A lead's 4 mm² copper strands have to meet a solid 4 mm pin inside a solar connector, at 17.45 A. Design the female contact that does this. z runs from the housing's rear shoulder toward the pin.

- It goes in from behind, already on the lead, through a rubber seal of 5.8 mm bore.
- The housing's passage is 4.6 mm square with 1.3 mm corner radii. Ribs in the corners stop the contact at z 29.5. Channels 2.1 mm wide between them reach 5.7 mm across and begin at z 21.2, with a ledge facing the pin.
- For finger safety nothing may pass z 37.
- The strands end at z 6.
- The pin keeps its full diameter down to z 33.0.

It should press the pin at several points with about 4 N each, and recover after unplugging. Mating pushes it rearward; the gland takes the lead's pull. Expect -40 to +85 °C for 25 years, and 500,000 pieces a year.

Carrying current and springing back are wanted from the same piece, so I chose beryllium copper strip, 0.4 mm thick. A progressive die cuts and folds it at this volume, and it is then tinned.

The strip becomes a 4.5 mm square tube with rounded corners, 5.7 mm across at its barbs, so it passes the seal. Four fingers, 2 mm wide, continue from its flats; the 0.2 mm seam splits one of them. Their waist is 3.55 mm across, and the pin lifts each by 0.225 mm. Over 6.1 mm of length a whole finger presses with 130,000 x 2 x 0.4³ x 0.225 / (4 x 6.1³) = 4.1 N. The root then sees about 470 MPa, at which plain copper would stay bent. The pin's full diameter passes the waist by 2.6 mm.

Two barbs rise 0.45 mm from opposite flats and end at z 21.5, 0.3 mm ahead of the ledge. They take the push of mating.

At the rear, a 5 mm crimp presses the 4 mm² of strands into about 3.4 mm².

CAD program (CadQuery, mm):

```python
"""Tube contact. A folded tube with sprung fingers and two barbs on its flats; its crimp wings are rolled into the strands."""

import cadquery as cq

PLUG_L = 19
BARREL_L = 22.5
CRIMP_Z, CRIMP_L, SHANK_Z = 1, 5, 9
CRIMP_W, CRIMP_H, CRIMP_R, INDENT_W, INDENT_H = 2.6, 1.6, 0.6, 0.8, 0.6  # presses the 4 mm2 of strands into 3.4
TUBE_W, TUBE_FLAT, TUBE_RECESS, CONTACT_T, SEAM, CONTACT_SLIT = 4.5, 2, 5, 0.4, 0.2, 0.35
FINGER_Z, BARB_Z, BARB_Y, BARB_L, BARB_W, BARB_H = 29.5, 21.5, 0.35, 6.5, 1.1, 0.45
TUBE_END, TUBE_R, CONTACT_R = PLUG_L + BARREL_L - TUBE_RECESS, (TUBE_W - TUBE_FLAT) / 2, 2 * CONTACT_T
WINDOW_Y = BARB_Y - BARB_W / 2 - CONTACT_SLIT
FINGER = [(0, FINGER_Z), (0, FINGER_Z + 0.6), (0.3, TUBE_END - 2.3), (-0.13, TUBE_END - 0.9), (0.2, TUBE_END)]
BARB = [(0, BARB_Z + BARB_L), (0, BARB_Z + BARB_L - 0.6), (BARB_H, BARB_Z)]


def rounded_rect(width, height, radius):
    """Rectangle with rounded corners."""
    return cq.Sketch().rect(width, height).vertices().fillet(radius)


def folded_strip(middle, thickness, width, radius=None):
    """Strip along a middle line in (x, z); the inside radius is one thickness unless given."""
    path = cq.Wire.makePolygon([cq.Vector(x, 0, z) for x, z in middle])
    path = path.fillet((radius or thickness) + thickness / 2)
    x, z = middle[0]
    return cq.Workplane("XY", origin=(x, 0, z)).rect(thickness, width).sweep(path)


def strands():
    """The core inside a crimp."""
    indent = (
        cq.Workplane("XY", origin=(0, 0, CRIMP_Z))
        .center(0, CRIMP_H / 2)
        .rect(INDENT_W, 2 * INDENT_H)
        .extrude(CRIMP_L)
    )
    return (
        cq.Workplane("XY", origin=(0, 0, CRIMP_Z))
        .placeSketch(rounded_rect(CRIMP_W, CRIMP_H, CRIMP_R))
        .extrude(CRIMP_L)
        .cut(indent)
    )


def crimp(wall, outside, inside):
    """A barrel pressed shut on the strands, which runs out into the section of the contact's shank."""
    pressed = rounded_rect(CRIMP_W + 2 * wall, CRIMP_H + 2 * wall, CRIMP_R + wall)
    core = rounded_rect(CRIMP_W, CRIMP_H, CRIMP_R)
    crimp_end = cq.Workplane("XY", origin=(0, 0, CRIMP_Z + CRIMP_L))
    rise = cq.Location(cq.Vector(0, 0, SHANK_Z - CRIMP_Z - CRIMP_L))
    shank = crimp_end.placeSketch(pressed, outside.moved(rise)).loft(ruled=True)
    bore = crimp_end.placeSketch(core, inside.moved(rise)).loft(ruled=True)

    groove = (
        cq.Workplane("XY", origin=(0, 0, CRIMP_Z))
        .center(0, CRIMP_H / 2 + wall)
        .polygon(4, 2 * wall)
        .extrude(CRIMP_L)
    )
    barrel = (
        cq.Workplane("XY", origin=(0, 0, CRIMP_Z))
        .placeSketch(pressed)
        .extrude(CRIMP_L)
        .cut(strands())
        .cut(groove)
    )
    return barrel.union(shank.cut(bore))


outside = rounded_rect(TUBE_W, TUBE_W, TUBE_R)
inside = rounded_rect(TUBE_W - 2 * CONTACT_T, TUBE_W - 2 * CONTACT_T, TUBE_R - CONTACT_T)
finger, barb = folded_strip(FINGER, CONTACT_T, TUBE_FLAT, CONTACT_R), folded_strip(BARB, CONTACT_T, BARB_W, CONTACT_R)
upper = (True, False, False)

start = cq.Workplane("XY", origin=(0, 0, SHANK_Z))
tube = (
    start.placeSketch(outside)
    .extrude(FINGER_Z - SHANK_Z)
    .cut(start.placeSketch(inside).extrude(FINGER_Z - SHANK_Z))
    .union(crimp(CONTACT_T, outside, inside))
)
tube = tube.cut(
    cq.Workplane("XY", origin=(0, 0, CRIMP_Z + CRIMP_L))
    .box(2 * TUBE_W, TUBE_W, SHANK_Z - CRIMP_Z - CRIMP_L, centered=upper)
)
tube = tube.cut(
    cq.Workplane("XY", origin=(0, WINDOW_Y, BARB_Z - CONTACT_SLIT))
    .rarray(TUBE_W + TUBE_FLAT, 1, 2, 1)
    .box(TUBE_W, TUBE_W, BARB_L + CONTACT_SLIT, centered=upper)
)
barb = barb.translate(((TUBE_W - CONTACT_T) / 2, 0, 0))
for angle in (0, 180):
    tube = tube.union(barb.rotate((0, 0, 0), (0, 0, 1), angle).translate((0, BARB_Y, 0)))
finger = finger.translate(((TUBE_W - CONTACT_T) / 2, 0, 0))
for angle in (0, 90, 180, 270):
    tube = tube.union(finger.rotate((0, 0, 0), (0, 0, 1), angle))
tube = tube.cut(start.box(SEAM, TUBE_W, TUBE_END, centered=upper))

result = tube
```
